A fingertip must work a tiny slide switch inside a pocket device, and this part carries the motion through the wall and hides the slot. The switch's knob is 1.3 mm long in the direction of travel and 0.9 mm high, stands 1.5 mm out of its body, travels 1.5 mm and needs about 2 N. From the knob's tip outward, the wall's inner face is at 0.4 mm, the floor of a finger groove at about 1.4 mm and the case's outline at 2.4 mm, which must not be passed. Inward of the tip, the edge of the switch's board stands at 0.95 mm, and the part must slide past it. The slot is 4.5 mm long and 4.7 mm high, and its middle lies 1.45 mm to the rear of the knob's axis. 20,000 are needed yearly.

Two jobs set the shape: a button that fits the slot, and a flange that covers it from inside. Both are one PC-ABS moulding from a two-plate tool, with 1° of draft each way from the flange's outer face.

The button is 2.6 x 4.3 mm. With 1.5 mm of travel it keeps 0.2 mm at each end of the 4.5 mm slot. It is 2.15 mm high, so it ends just inside the case's outline and stands about 1 mm proud in the groove. Two V grooves, 0.25 mm deep, run across the travel for a fingernail.

The flange is 7.0 x 5.7 x 1.0 mm and still covers the slot by 0.5 mm at either end of travel. The wall keeps it from falling out. Its pocket, 0.8 mm deep and 1.45 mm off centre, is 0.04 mm tighter than the knob and grips it without glue.

The part in CadQuery (millimetres):

```python
"""Switch cap. A grooved button on a flange that covers the slot from inside; z points out of the case.

The origin is the middle of the flange's outer face, 0.2 outward of the knob's tip; x runs along the travel and y to the case's front.
BOARD_FRONT and CAP_Z are measured forward from the seam between the case's two shells."""

import cadquery as cq

INNER_DRAFT = 1.0
BOARD_FRONT = -1.6
SWITCH_BODY = (6.7, 2.6, 1.4)
SWITCH_KNOB = (1.3, 1.5, 0.9)
CAP_Z = -2.35
CAP_POCKET, CAP_GRIP = 0.8, 0.04
CAP_BUTTON, CAP_FLANGE, CAP_R, CAP_GROOVE, CAP_GROOVE_PITCH = (2.6, 4.3, 2.15), (7.0, 5.7, 1.0), 0.6, 0.25, 1.0


def rounded_rect(length, height):
    return cq.Sketch().rect(length, height).vertices().fillet(CAP_R)


length, height, thickness = CAP_FLANGE
flange = cq.Workplane("XY").placeSketch(rounded_rect(length, height)).extrude(-thickness, taper=INNER_DRAFT)
button = cq.Workplane("XY").placeSketch(rounded_rect(*CAP_BUTTON[:2])).extrude(CAP_BUTTON[2], taper=INNER_DRAFT)
grooves = (
    cq.Workplane("XZ", origin=(0, 0, CAP_BUTTON[2]))
    .rarray(CAP_GROOVE_PITCH, 1, 2, 1)
    .polygon(4, 2 * CAP_GROOVE)
    .extrude(height, both=True)
)
pocket = (  # the pocket that grips the knob
    cq.Workplane("XY", origin=(0, 0, -thickness))
    .center(0, BOARD_FRONT + SWITCH_BODY[2] / 2 - CAP_Z)
    .rect(SWITCH_KNOB[0] - CAP_GRIP, SWITCH_KNOB[2] - CAP_GRIP)
    .extrude(CAP_POCKET)
)

result = flange.union(button).cut(grooves).cut(pocket)
```
